Water for a robot's fire monitor, 40 L/s at 10 bar and tested at 15, comes in through a hose coupling at the stern, and this part joins that coupling to the robot's feed pipe. The pipe is stainless, 88.9 × 3 mm; from its end, the coupling's face stands 44 mm behind, with a 2 mm seal in front of it, a female G3 thread 20 mm deep and a bore of 74 mm. As the robot drags its hose, the joint also takes up to 4 kN of pull; it is always wet, couplings get replaced, and 100 a year are needed.

The pipe is stainless and the joint to it has to be tight for good, so the nipple is 304 as well and is welded on. It is turned from hollow bar, which saves drilling out a 74 mm bore.

That bore equals the coupling's. A 4 mm chamfer opens it to 82 mm at the pipe, whose bore is 82.9, so the water meets no square step. The body is 102 mm across, so it stands 6.5 mm proud of the pipe all round, which gives room for the weld.

The body is 42 mm long, and its end face carries the seal. A 5 mm undercut lets the threading tool run out, then come 15 mm of G3 thread, well away from the heat of the weld. The undercut is the weakest section, with a 4.9 mm wall. At 15 bar and full pull it carries about 13 kN, or 11 MPa.

The nipple is 62 mm long, so it reaches 20 mm past its sealing face, no further than the coupling's thread is deep, and the tip stays clear however far the seal is squeezed. With 2 mm more, the tip would land on the floor of the coupling before the 2 mm seal is squeezed, and the joint would leak.

The model, in CadQuery:

```python
"""Inlet nipple."""

import cadquery as cq

INLET_BODY, INLET_L, INLET_D, INLET_THREAD = 42, 62, 102, (87.88, 2.309)  # G3

d = INLET_THREAD[0]
nipple = (
    cq.Workplane("XY")
    .circle(INLET_D / 2)
    .extrude(INLET_BODY)
    .edges("%CIRCLE")
    .chamfer(1)
    .faces(">Z")
    .workplane()
    .circle((d - 4) / 2)
    .extrude(5)
    .faces(">Z")
    .workplane()
    .circle(d / 2)
    .extrude(INLET_L - INLET_BODY - 5)
    .faces(">Z")
    .edges()
    .chamfer(1.5)
    .faces(">Z")
    .workplane()
    .hole(74)
)
nipple = nipple.faces(">Z").edges(cq.selectors.RadiusNthSelector(0)).chamfer(0.5)
nipple = nipple.faces("<Z").edges(cq.selectors.RadiusNthSelector(0)).chamfer(4)

result = nipple
```
